- Gives a rubber shaft seal a hard track on a plastic mop spindle, in a floor robot. Two per robot, 60,000 a year.
- Datum: z from the floor, mop down.
- Seal: sprung lip for a 10 mm shaft, body at z 20 to 24, fixed in the gearbox.
- Spindle: nylon, lower end at z 10, turning at 180 rpm and rising 10 mm. Above z 26 it is 10 mm across; below, it will be reduced to suit this part. Its hexagon socket measures 7.4 mm over the corners and needs about 1 mm of nylon round it.
- The seal's drag must stay even, near 30 N mm, because it works the mop's lift.
- Dirty water, detergent and grit from below.

Grit under a sprung lip would soon groove nylon, and the drag would drift with it. A thin tube of 304 stainless keeps its surface and does not rust in dirty water.

The seal sets the outside at 10 mm. Inside, the socket and its millimetre of nylon need about 9.4 mm, so the wall can be only 0.3 mm. That is enough, since the tube is glued on and backed by the spindle along its whole length.

As the spindle rises by 10 mm, the seal's place on it moves from z 20 to 24 down to 10 to 14. The track must therefore start at the spindle's end. At 16 mm long it runs from there to the shoulder at z 26.

A plain ring needs no tool: it is sawn from precision tube, then tumbled and polished so that no burr cuts the lip.

CAD program (CadQuery, mm):

```python
"""Wear sleeve. The shaft seal's track on the spindle."""

import cadquery as cq

WEAR_WALL = 0.3
WEAR_Z = 26


result = (
    cq.Workplane("XY")
    .workplane(offset=10)
    .circle(10 / 2)
    .circle(10 / 2 - WEAR_WALL)
    .extrude(WEAR_Z - 10)
)
```
